Housing that collects the air from a robot vacuum's suction fan and carries the fan's motor. The fan's axis lies level. Datum: the axis at the motor's face; x sideways, y up, z toward the dirt bin.
- Height available: 30 above the axis, 26 below.
- Impeller: 42 across, z 4.6 to 20.3, 18,000 rpm, about 5 litres a second.
- Motor behind: boss 10 across, two M2.5 holes at x ±8.
- Cover on the bin side, from z 19, with screw holes at (−22, 21), (−23.5, −18.5) and (22, −18).
- Two posts of the chassis: x ±39, z 6, tops at y −8, for 2.6 mm screws with 8 mm flanges.
- Air may leave sideways, toward +x.
- Fine dust, motor warmth. 50,000 a year.

The height decides the size: a 42 impeller and its spiral have 56 to fit in, and the scroll takes 55.3.

The wall starts 1.5 from the impeller at the tongue and grows to 6.6 over the top, to make room for the air that joins on the way. That doesn't slow the air: over the top some four fifths of it pass through 6.6 × 17, at about 36 m/s. It slows only in the outlet. The outlet is 18.6 × 17; 5 litres a second leave it at about 16 m/s.

One ABS moulding forms back plate, spiral wall and feet. The 2 mm back plate centres the motor's boss in a 10.1 hole and takes its two screws. The wall is about 2 thick and ends in a flat rim at z 19, with three lugs for the cover's screws.

The feet are a shelf, 2.6 thick, that lies on the chassis posts. Their screw slots open toward the bin side. Round holes there would run across the mould's pull and need slides; open slots come out with the core.

CAD program (CadQuery, mm):

```python
"""Fan scroll."""

import math
import cadquery as cq

WALL, DRAFT, LEAST_DRAFT = 2, 0.7, 0.55
COVE = 1
FAN_Y = 104
FAN_Z = 38
SCROLL_DEPTH = 19
VOLUTE = (22.5, 22.8, 23.7, 26.5, 27.6)
TONGUE = 9
SCROLL_SCREWS, FAN_FEET, FOOT_Z = [(-22, 21), (-23.5, -18.5), (22, -18)], (39, 98), 30
LUG = 5.4


def polar(r, angle):
    return r * math.cos(math.radians(angle)), r * math.sin(math.radians(angle))


def volute(z0, z1, more=0.0, mouth=34):
    """Three arcs that grow from the tongue to the outlet, narrowing from z0 to z1."""
    r = [v + more for v in VOLUTE]
    tongue = TONGUE - more
    start = (math.sqrt(r[0] ** 2 - tongue**2), tongue)

    # the first arc runs on past the tongue, into the outlet
    arc = cq.Edge.makeThreePointArc(
        cq.Vector(*start), cq.Vector(*polar(r[1], -20)), cq.Vector(0, -r[2])
    )
    centre = arc.arcCenter()
    dx, dy = polar(arc.radius(), 30)
    wire = (
        cq.Workplane("XY", origin=(0, 0, z0))
        .moveTo(centre.x + dx, centre.y + dy)
        .threePointArc(polar(r[1], -20), (0, -r[2]))
        .threePointArc(polar((r[2] + r[3]) / 2, -135), (-r[3], 0))
        .threePointArc(polar((r[3] + r[4]) / 2, 135), (0, r[4]))
        .lineTo(5, r[4])
        .close()
        .val()
    )
    face = cq.Face.makeFromWires(wire)
    face = face.fillet2D(15, [v for v in face.Vertices() if v.X < 1])
    scroll = cq.Solid.extrudeLinear(face, cq.Vector(0, 0, z1 - z0), DRAFT)

    outlet = (
        cq.Workplane("XY", origin=(0, 0, z0))
        .moveTo((2 + mouth) / 2, (tongue + r[4]) / 2)
        .rect(mouth - 2, r[4] - tongue)
        .extrude(z1 - z0, taper=DRAFT)
    )
    return cq.Workplane(obj=scroll).union(outlet)


foot = FOOT_Z - FAN_Z

# scroll and its screw lugs
body = volute(0, SCROLL_DEPTH, 2)
corners = [(math.sqrt((VOLUTE[0] + 2) ** 2 - (TONGUE - 2) ** 2), TONGUE - 2)]
for x, y in SCROLL_SCREWS:
    reach = math.hypot(x, y)
    lug = (
        cq.Workplane("XY")
        .moveTo(0.9 * x, 0.9 * y)
        .slot2D(0.2 * reach + LUG, LUG, math.degrees(math.atan2(y, x)))
        .extrude(SCROLL_DEPTH, taper=DRAFT)
    )
    body = body.union(lug)
    for side in (-LUG / 2, LUG / 2):
        corners.append((0.9 * x - side * y / reach, 0.9 * y + side * x / reach))

# the hollow corners at the tongue and beside the lugs
hollows = [
    body.edges(cq.selectors.NearestToPointSelector((x, y, SCROLL_DEPTH / 2))).val()
    for x, y in corners
]
body = body.newObject(hollows).fillet(COVE)

feet = (
    cq.Workplane("XY")
    .moveTo(0, foot + (2.6 - 0.03) / 2)
    .rect(2 * (FAN_FEET[0] + 4.5), 2.6 + 0.03)
    .extrude(11, taper=LEAST_DRAFT)
)
body = body.union(feet)

cavity = volute(SCROLL_DEPTH, WALL, 0, 38).faces("<Z").edges().fillet(COVE)
body = body.cut(cavity)

# open slots in the feet
slot_low, slot_high = FAN_Y - FAN_FEET[1], 14
slots = (
    cq.Workplane("XZ", origin=(0, foot + 4, 0))
    .pushPoints([(x, (slot_low + slot_high) / 2) for x in (-FAN_FEET[0], FAN_FEET[0])])
    .slot2D(slot_high - slot_low + 2.9, 2.9, 90)
    .extrude(5)
)
body = body.cut(slots)

body = body.cut(cq.Workplane("XY").circle(10.1 / 2).extrude(WALL))
body = body.cut(cq.Workplane("XY").pushPoints([(8, 0), (-8, 0)]).circle(2.7 / 2).extrude(WALL))

# screw holes on tapered core pins
pins = (
    cq.Workplane("XY", origin=(0, 0, SCROLL_DEPTH))
    .pushPoints(SCROLL_SCREWS)
    .circle(1.85 / 2)
    .extrude(3 - SCROLL_DEPTH, taper=LEAST_DRAFT)
)
result = body.cut(pins)
```
